This is the core of a small flying ball: it holds motor, gears and cell, and guides the rotor mast. Datum: ball's centre, x right, y rear, z up, in mm.

- Motor: 7 × 16, shaft down, front face at (-4.1, -6.6, 2.4); sheds about 1 W. Its fitted 3.8 pinion goes in with it from above.
- Mast: 2 mm steel tube on the z axis. Its gear has a 3.4 journal from z 1.5 to 4.5 and a 4.2 shoulder that pushes up with 0.33 N.
- Gears: 10.9 across on the axis; two of 9.1 on 1 mm pins at (-6.6, -1.3) and (-2.8, 6.1), pin tops at z 4.7, gear hubs topping out at z 1.5 and -0.8.
- Cover: at z -5, with 1.4 holes at (-8.9, 4.5) and (6.3, -3.2).
- Shells: 2.8 spigots at (0, ±14.3, 0) between posts 1.3 apart; 3.45 hole at the top, inner face at z 23.8.
- Cell: 5 × 14 × 20, right of x 5.2.
- Five 0.7 leads to tidy.

300,000 a year.

One nylon moulding keeps all the axes in step, stands the motor's heat and runs well against steel and acetal. The gear case has 0.8 mm walls and opens downward, so that gears and cover go in from below.

A column rises from its roof. The journal runs in a 3.55 mm bore at the foot, and the tube in a bore that narrows to 2.1 mm at the top of the neck, 24 mm above the journal, which keeps the mast's lean small. The column's shoulder, at z 23.75, lifts the shells in flight. On the ground, the ears rest on the spigots by slots that are open below, so they leave the mould.

The motor's seat is 6.9 mm at its foot, for a press fit, with three crush ribs higher up. Its front half is open from z 3.5 to 11, which bares the can to the air. The gear pins press into 0.96 mm holes. A braced wall takes the cell's tape, and two open rings on the case hold the leads.

CAD program (CadQuery, mm):

```python
"""Frame."""

import math
import cadquery as cq

BALL_R = 25
DRAFT = 0.6
LEAD_IN = 0.3
PRESS = 0.04  # moulded bores are this much under the knurled steel that is pressed into them
PLAY = 0.15  # between two mouldings, on the diameter
FLOAT = 0.1  # at each thrust face, and round drawn wire or tube
POST_Y = 14.3
SPIGOT_D = 2.8
MODULE = 0.3
SHIFT = 0.45
ADDENDUM = 1.1
PINION_TEETH, WHEEL_TEETH, SMALL_TEETH, OUTPUT_TEETH = 10, 28, 10, 35
FACE = 1.6
GEAR_MID = -1.7
PINION_HOLE = 4.2
TRANSFER_HUB = 2.2
JOURNAL_D = 3.4
JOURNAL_L = 3
PIN_D = 1
GEAR_PIN_L = 10.5
MOTOR_D = 7
MOTOR_R, MOTOR_ANGLE = 7.8, 238
MOTOR_PRESS = 0.1  # at the seat's foot, and twice that on its ribs
CASE_WALL, TIP_GAP = 0.8, 0.3
CASE_HALF = 3.3  # half the gear room's height
COLUMN_D, SHOULDER_D, SHOULDER_Z = 5.3, 4.4, 23.75
COLLAR_D, COLLAR_Z = 3.3, 28.5
WINDOW_Z, BAND_Z, BAND_TOP = 3.5, 11, 13.5
EAR_T, EAR_W = 1.3, 5
CASE_SCREWS = [(10, 153), (7.1, 333)]  # radius and angle
SCREW_L = 4
PILOT = 0.95
BOSS_D = 2.8
SHELF_X, SHELF_W, SHELF_TOP = 5.2, 7, 14.5  # the cell's wall
CELL_Z = 10
MOTOR_CLIP, CELL_CLIP = (12.2, 217), (7.7, 304)  # radius and angle of the clips that hold the leads
CLIP_BORE, CLIP_WALL, CLIP_H, CLIP_MOUTH = 1.7, 0.7, 2, 0.6
TUBE_D = 2


def sin(angle):
    return math.sin(math.radians(angle))


def cos(angle):
    return math.cos(math.radians(angle))


def polar(r, angle):
    return (r * cos(angle), r * sin(angle))


def corner(a, b, opposite):
    """The angle between sides a and b of a triangle."""
    return math.degrees(math.acos((a * a + b * b - opposite * opposite) / (2 * a * b)))


def lean(height):
    """What the draft takes off a wall over this height."""
    return abs(height) * sin(DRAFT) / cos(DRAFT)


OUTPUT_CENTRES = MODULE * (SMALL_TEETH + OUTPUT_TEETH) / 2
FIRST_ANGLE = MOTOR_ANGLE - corner(MOTOR_R, OUTPUT_CENTRES, MODULE * ((PINION_TEETH + WHEEL_TEETH) / 2 + SHIFT))
SECOND_ANGLE = FIRST_ANGLE - corner(OUTPUT_CENTRES, OUTPUT_CENTRES, MODULE * WHEEL_TEETH)
MOTOR_AT, FIRST_AT, SECOND_AT = polar(MOTOR_R, MOTOR_ANGLE), polar(OUTPUT_CENTRES, FIRST_ANGLE), polar(OUTPUT_CENTRES, SECOND_ANGLE)
CASE_SCREW_AT = [polar(*place) for place in CASE_SCREWS]
CEILING, FLOOR = GEAR_MID + CASE_HALF, GEAR_MID - CASE_HALF
ROOF = CEILING + CASE_WALL
GEAR_PIN_FOOT = FLOOR - CASE_WALL
SPACER_H = CASE_HALF - FACE / 2 - 2 * FLOAT  # the bosses behind the transfer wheels
WHEEL_ROOM = MODULE * (WHEEL_TEETH + 2 * ADDENDUM) + 2 * TIP_GAP
GEAR_ROOMS = [((0, 0), MODULE * (OUTPUT_TEETH + 2 * (ADDENDUM - SHIFT)) + 2 * TIP_GAP), (FIRST_AT, WHEEL_ROOM), (SECOND_AT, WHEEL_ROOM), (MOTOR_AT, MOTOR_D)]


def round_bar(d, z0, z1, at=(0, 0), end_d=None):
    """A round from z0 to z1, d across at z0 and end_d at z1."""
    foot = cq.Vector(*at, min(z0, z1))
    if end_d:
        low, high = (d, end_d) if z0 < z1 else (end_d, d)
        bar = cq.Solid.makeCone(low / 2, high / 2, abs(z1 - z0), foot)
    else:
        bar = cq.Solid.makeCylinder(d / 2, abs(z1 - z0), foot)
    return cq.Workplane(obj=bar)


def drafted(d, z0, z1, at=(0, 0)):
    """A round that is d across at z0 and widens toward z1 by the draft."""
    return round_bar(d, z0, z1, at, d + 2 * lean(z1 - z0))


def bore(d, mouth, bottom, at=(0, 0), lead_in=LEAD_IN):
    """A plain hole with a lead-in at its mouth."""
    return round_bar(d, mouth, bottom, at).union(
        round_bar(d + lead_in, mouth, mouth + math.copysign(lead_in, bottom - mouth), at, d)
    )


def gear_room():
    """What the core leaves free under the frame's roof."""
    room = cq.Workplane("XY")
    for at, d in GEAR_ROOMS:
        room = room.union(drafted(d, CEILING, FLOOR, at))
    return room


def upright_wall(length, thickness, z0, z1, at, angle=0):
    """A drafted wall centred on at and turned by angle, of that size at its top z1."""
    more = 2 * lean(z1 - z0)
    return (
        cq.Workplane(cq.Plane(origin=(*at, z0), xDir=(cos(angle), sin(angle), 0), normal=(0, 0, 1)))
        .rect(length + more, thickness + more)
        .workplane(offset=z1 - z0)
        .rect(length, thickness)
        .loft(ruled=True)
    )


def motor_seat():
    """A drafted bore that grips the can at its foot, and higher up by three crush ribs."""
    ribs = (
        cq.Workplane("XY", origin=(*MOTOR_AT, ROOF))
        .polarArray(MOTOR_D / 2 - MOTOR_PRESS, -90, 360, 3)
        .rect(CASE_WALL, 0.6, centered=(False, True))
        .extrude(BAND_TOP - ROOF)
    )
    return (
        drafted(MOTOR_D - MOTOR_PRESS, ROOF, BAND_TOP, MOTOR_AT)
        .cut(ribs)
        .union(round_bar(MOTOR_D - 3 * MOTOR_PRESS, BAND_TOP - LEAD_IN, BAND_TOP, MOTOR_AT, MOTOR_D + 0.5))
    )


def motor_window():
    width, height, more = MOTOR_D + 4 * CASE_WALL, BAND_Z - WINDOW_Z, 2 * lean(BALL_R)
    return (
        cq.Workplane("XZ", origin=(*MOTOR_AT, (WINDOW_Z + BAND_Z) / 2))
        .rect(width, height)
        .workplane(offset=BALL_R)
        .rect(width + more, height + more)
        .loft(ruled=True)
    )


def lead_clip(radius, angle):
    """An open ring on the gear case, into which the leads are pressed from outside."""
    plane = cq.Plane(origin=(*polar(radius, angle), FLOOR), xDir=(cos(angle), sin(angle), 0), normal=(0, 0, 1))
    mouth = (
        cq.Workplane(plane)
        .polyline([(0, -0.1), (CLIP_BORE, -CLIP_MOUTH + 0.1), (CLIP_BORE, CLIP_MOUTH - 0.1), (0, 0.1)])
        .close()
        .extrude(CLIP_H)
    )
    return cq.Workplane(plane).circle(CLIP_BORE / 2 + CLIP_WALL).circle(CLIP_BORE / 2).extrude(CLIP_H).cut(mouth)


frame = cq.Workplane("XY")
for at, d in GEAR_ROOMS[:3]:  # gear case
    frame = frame.union(drafted(d + 2 * CASE_WALL, ROOF, FLOOR, at))
frame = frame.union(drafted(MOTOR_D + 2 * CASE_WALL + 0.1, BAND_TOP, FLOOR, MOTOR_AT))  # motor sleeve
for at in CASE_SCREW_AT:
    frame = frame.union(drafted(BOSS_D, ROOF, FLOOR, at))
for side in (-1, 1):  # ears that the shells' posts clamp
    at = (0, side * (POST_Y + EAR_W / 2 + 5) / 2)
    frame = frame.union(upright_wall(POST_Y + EAR_W / 2 - 5, EAR_T - 2 * lean(ROOF), FLOOR, ROOF, at, 90 * side))
for place in (MOTOR_CLIP, CELL_CLIP):
    frame = frame.union(lead_clip(*place))
frame = (
    frame.union(round_bar(COLUMN_D, ROOF, SHOULDER_Z, end_d=SHOULDER_D))  # its shoulder carries the shells in flight
    .union(drafted(COLLAR_D - 2 * lean(COLLAR_Z - SHOULDER_Z), COLLAR_Z, SHOULDER_Z))
    .union(upright_wall(MOTOR_R, 2.6, ROOF, BAND_TOP, polar(MOTOR_R / 2, MOTOR_ANGLE), MOTOR_ANGLE))
    .union(upright_wall(SHELF_W, CASE_WALL, ROOF, SHELF_TOP, (SHELF_X - CASE_WALL / 2 - lean(SHELF_TOP - CELL_Z), 0), 90))
    .union(upright_wall(SHELF_X - CASE_WALL / 2, CASE_WALL, ROOF, SHELF_TOP, ((SHELF_X - CASE_WALL / 2) / 2, 0)))
)
for at in (FIRST_AT, SECOND_AT):
    frame = frame.union(round_bar(BOSS_D, ROOF, GEAR_PIN_FOOT + GEAR_PIN_L + CASE_WALL, at))
frame = frame.cut(gear_room()).union(round_bar(TRANSFER_HUB, CEILING, CEILING - SPACER_H, SECOND_AT))
for at, mouth in ((FIRST_AT, CEILING), (SECOND_AT, CEILING - SPACER_H)):
    frame = frame.cut(bore(PIN_D - PRESS, mouth, GEAR_PIN_FOOT + GEAR_PIN_L, at))
for at in CASE_SCREW_AT:
    frame = frame.cut(bore(PILOT, FLOOR, FLOOR + SCREW_L, at))
frame = (
    frame.cut(bore(JOURNAL_D + PLAY, CEILING, CEILING + JOURNAL_L + LEAD_IN))  # lower bearing of the tube
    .cut(round_bar(JOURNAL_D, CEILING, SHOULDER_Z - CASE_WALL, end_d=2.6))
    .cut(drafted(TUBE_D + FLOAT, COLLAR_Z, SHOULDER_Z - CASE_WALL))  # upper bearing
    .cut(motor_seat())
    .cut(round_bar(PINION_HOLE, CEILING, ROOF, MOTOR_AT))  # the pinion passes
    .cut(motor_window())
)
for y in (-POST_Y, POST_Y):
    r = (SPIGOT_D + PLAY) / 2
    frame = frame.cut(
        cq.Workplane("YZ", origin=(0, y, 0))
        .moveTo(-r, 0)
        .threePointArc((0, r), (r, 0))
        .lineTo(r + lean(FLOOR), FLOOR)
        .lineTo(-r - lean(FLOOR), FLOOR)
        .close()
        .extrude(EAR_T, both=True)
    )

result = frame
```
